Design the holder for the home sensor of a robot track. It sits on the side of the moving carriage, at the near end. One per track, 120 a year.

Measure outward from the carriage's side face, down from its top, and forward from its near end. The carriage plate is 24 thick. Its side has two M5 threads, 46 and 74 forward and 15 down. The sensor is a block 20 wide, 18 high and 96 long, weighing 60 g. It lies lengthwise from -10 to 86, with its top level with the carriage's top and its middle 33 out. Two M4 screws come up through it at -2 and 12. Its outer side must stay free, because it senses a flag there. When the carriage is driven hard against its stops, the bed's end plate comes within 28 of its near end.

The sensor's screws sit at the carriage's end, while the threads that hold the bracket are well forward of it. A finger joins the two: it leaves the root at 20 degrees and runs outward and toward the end plate above the sensor. It ends 14 beyond the carriage's near end, half the gap that remains to the end plate.

The root is a 44 wide leg on the carriage's side, as high as the plate is thick, with two 5.5 mm holes. A single bend turns it into the finger at the level of the carriage's top. The sensor hangs beneath, and the finger stops flush with its outer side.

S235 sheet of 4 mm gives the M4 threads four turns or more and hardly bends under 60 g. The M5 heads end 9 from the carriage and the sensor begins at 23, but it hides them, so the bracket is screwed on first.

CAD program (build123d, mm):

```python
"""Sensor bracket. Screwed to the carriage's edge; its finger slants out toward the end plate, and the home sensor hangs under it.

The part's origin is on the carriage's side face, level with its top and 60 forward of its near end; x runs outward, y forward and z up.
HOME_X, HOME_SCREW_YS, FINGER_Y, FINGER_TIP and the screws' height of 300 are in the track's coordinates, where the carriage's side face
is at x = 254, its near end at y = 54 and its top at z = 315.
"""

import math
from collections import namedtuple
from build123d import *

BEAM_H = 150
BEAM_Z = 60
BEAM_TOP = BEAM_Z + BEAM_H
SEAT_T = 20
SEAT_TOP = BEAM_TOP + SEAT_T
BLOCK_H = 45
SPACER_T = 19
POCKET_H = 3
CAR_W = 508
CAR_T = 24
CAR_Z = SEAT_TOP + BLOCK_H + SPACER_T - POCKET_H
DECK = CAR_Z + CAR_T
HOME_X = 287
HOME_W = 20
HOME_H = 18
HOME_SCREW_YS = (52, 66)
FINGER_Y, FINGER_ROOT, FINGER_T, FINGER_SLANT, FINGER_TIP, FINGER_SCREW = 114, 44, 4, 20, 40, (14, 300)  # the sensor's bracket
Metric = namedtuple("Metric", "pitch clearance head key flats hex_h nut_h")
METRIC = {
    2.5: Metric(0.45, 2.7, 4.5, 2, 5, 1.7, 2), 4: Metric(0.7, 4.5, 7, 3, 7, 2.8, 3.2), 5: Metric(0.8, 5.5, 8.5, 4, 8, 3.5, 4.7),
    6: Metric(1, 6.6, 10, 5, 10, 4, 5.2), 8: Metric(1.25, 9, 13, 6, 13, 5.3, 6.8), 10: Metric(1.5, 11, 16, 8, 16, 6.4, 8.4),
    12: Metric(1.75, 13.5, 18, 10, 18, 7.5, 10.8), 16: Metric(2, 17.5, 24, 14, 24, 10, 14.8), 20: Metric(2.5, 22, 30, 17, 30, 12.5, 18),
}
DOWN = (0, 0, -1)
LEFT = (-1, 0, 0)
STANDING = (Align.CENTER, Align.CENTER, Align.MIN)


def pair(offset, middle=0):
    return (middle - offset, middle + offset)


def grid(xs, ys, zs):
    xs, ys, zs = (v if isinstance(v, (list, tuple)) else [v] for v in (xs, ys, zs))
    return [(x, y, z) for x in xs for y in ys for z in zs]


def at(points, x=None, y=None, z=None):
    """The same pattern on another face."""
    return [tuple(old if new is None else new for old, new in zip((*p, 0), (x, y, z))) for p in points]


Holes = namedtuple("Holes", "points along d depth through thread thread_depth sink countersink ream", defaults=(True, 0, 0, None, 0, False))


def clear(m, points, depth, along=DOWN):
    return Holes(points, along, METRIC[m].clearance, depth)


def tapped(m, points, depth, along=DOWN):
    return Holes(points, along, round(m - METRIC[m].pitch + 0.01, 1), depth, True, m, depth)


def about(origin, *sets):
    """Holes given in the track's coordinates, for a piece with this origin."""
    return [s._replace(points=[tuple(a - b for a, b in zip(p, origin)) for p in s.points]) for s in sets if s.points]


def cut_holes(sets):
    for s in sets:
        with Locations(*[Plane(p, z_dir=s.along).location for p in s.points]):
            if s.thread:
                Cylinder(s.thread / 2, s.thread_depth, align=STANDING, mode=Mode.SUBTRACT)
            if s.depth > s.thread_depth:
                Cylinder(s.d / 2, s.depth, align=STANDING, mode=Mode.SUBTRACT)
            if s.sink:
                Cylinder(s.sink[0] / 2, s.sink[1], align=STANDING, mode=Mode.SUBTRACT)
            if s.countersink:
                Cone(s.countersink / 2, 1, s.countersink / 2 - 1, align=STANDING, mode=Mode.SUBTRACT)


Fold = namedtuple("Fold", "plane corners width t r")


def folded(fold):
    with BuildPart() as part:
        with BuildLine(fold.plane) as middle:
            FilletPolyline(*fold.corners, radius=fold.r + fold.t / 2)
        first, second = (fold.plane.from_local_coords(c) for c in fold.corners[:2])
        with BuildSketch(Plane(first, x_dir=fold.plane.z_dir, z_dir=second - first)):
            Rectangle(fold.width, fold.t)
        sweep(path=middle.wire())
    return part.part


FINGER_SCREWS = grid(CAR_W / 2 + FINGER_T, pair(FINGER_SCREW[0], FINGER_Y), FINGER_SCREW[1])
HOME_SCREWS = grid(HOME_X, HOME_SCREW_YS, DECK - HOME_H + 2)
FINGER_ORIGIN = (CAR_W / 2, FINGER_Y, DECK)
SENSOR_BRACKET = Fold(Plane.XZ, [(FINGER_T / 2, -CAR_T), (FINGER_T / 2, FINGER_T / 2), (4 * FINGER_T, FINGER_T / 2)], FINGER_ROOT, FINGER_T, FINGER_T)
SENSOR_BRACKET_HOLES = about(FINGER_ORIGIN, tapped(4, at(HOME_SCREWS, z=DECK + FINGER_T), FINGER_T))

slant, inner, outer = math.tan(math.radians(FINGER_SLANT)), 2 * FINGER_T, 4 * FINGER_T
(near, far), tip, reach = pair(FINGER_ROOT / 2), FINGER_TIP - FINGER_Y, HOME_X + (HOME_W - CAR_W) / 2
with BuildPart() as finger:
    add(folded(SENSOR_BRACKET))
    with BuildSketch() as outline:
        Polygon((inner, far), (inner, near), (inner + (near - tip) * slant, tip), (reach, tip), (reach, far - (reach - outer) / slant), (outer, far), align=None)
        fillet(outline.vertices().group_by(Axis.Y)[0], FINGER_T)
    extrude(amount=FINGER_T)
    cut_holes(SENSOR_BRACKET_HOLES + about(FINGER_ORIGIN, clear(5, FINGER_SCREWS, FINGER_T, LEFT)))

result = finger.part
```
